This cover closes the right side of a hospital robot's carrier and hides a drive wheel. Measure u forwards from mid-length, v outwards from the centreline and z from the floor.

The wheel, 125 in diameter, stands at u −20. Behind the cover lie the chassis floor, to v 247, and a moving arm, to v 245. Castors at u ±320, v 225 sweep a radius of 103; the front one's head rises to z 153. Three mounting blocks end at v 286.9, with faces 40 long from z 166 to 186, at u −170, 152 and 360.

The space runs from u −331 to 406, out to v 300 and up to z 193.5. A light strip, 520 × 12 × 2, goes on top and must stay below 194.5, under a safety scanner's beam. Expect shoe knocks and disinfectant. Fifty a year.

A shallow shell, 733 long and needed 50 times a year, suits thermoforming: one simple mould and no pressure tool. ABS forms well, takes knocks and bonds to the mounting blocks, so no screw shows outside.

The wall is 3 thick, with 3° of draft and a 6 radius round the face. The face stands at v 290, which leaves 0.15 for adhesive on the blocks. The return is 42 deep and ends at v 248, 1 clear of the floor plate and 3 clear of the arm.

A band from z 158 to 191 passes above the castors. Only round the wheel does a skirt drop to z 60. Its foot is 340 long and centred on the wheel, about 24 clear of the rear castor's sweep. Generous arches join skirt and band, so the sheet isn't drawn into sharp corners. The flat top takes the light strip, whose inner edge comes to about 194.1.

The model, in CadQuery:

```python
"""Right cover: x is the brief's u, y is up from the floor, and z is outward from the rim, which lies at v 248."""

import math
import cadquery as cq

BAND_LOW, BAND_TOP, SKIRT_LOW = 158, 191, 60
COVER_WALL, COVER_DRAFT, COVER_EDGE = 3, 3, 6
SIDE_DEPTH = 42
SIDE_SHORT, SIDE_LONG = 326, 403
SIDE_SKIRT_FOOT, SIDE_SKIRT_TOP, SIDE_ARCH = 170, 200, 42
AXLE_Y = 20


def outline(points):
    """A closed wire through corners (x, y, radius)."""
    corners = [cq.Vector(x, y, 0) for x, y, _ in points]
    face = cq.Face.makeFromWires(cq.Wire.makePolygon(corners, close=True))
    for corner, (_, _, radius) in zip(corners, points):
        vertex = min(face.Vertices(), key=lambda v: (v.Center() - corner).Length)
        face = face.fillet2D(radius, [vertex])
    return face.outerWire()


def skirt_outline(start, end, middle, foot, top, arch):
    return [(start, BAND_TOP, 9), (start, BAND_LOW, 9), (middle - top, BAND_LOW, arch), (middle - foot, SKIRT_LOW, 12),
            (middle + foot, SKIRT_LOW, 12), (middle + top, BAND_LOW, arch), (end, BAND_LOW, 9), (end, BAND_TOP, 9)]


RIGHT_OUTLINE = skirt_outline(-SIDE_SHORT, SIDE_LONG, -AXLE_Y, SIDE_SKIRT_FOOT, SIDE_SKIRT_TOP, SIDE_ARCH)


def pan(points, depth, inset=0):
    """The body of a thermoformed cover, or with an inset the room inside it."""
    flare = depth * math.tan(math.radians(COVER_DRAFT))
    return (
        cq.Workplane("XY")
        .add(outline(points))
        .toPending()
        .offset2D(flare - inset)
        .extrude(depth - inset, taper=COVER_DRAFT)
        .faces(">Z")
        .edges()
        .fillet(COVER_EDGE - inset)
    )


cover = pan(RIGHT_OUTLINE, SIDE_DEPTH).cut(pan(RIGHT_OUTLINE, SIDE_DEPTH, COVER_WALL))

result = cover
```
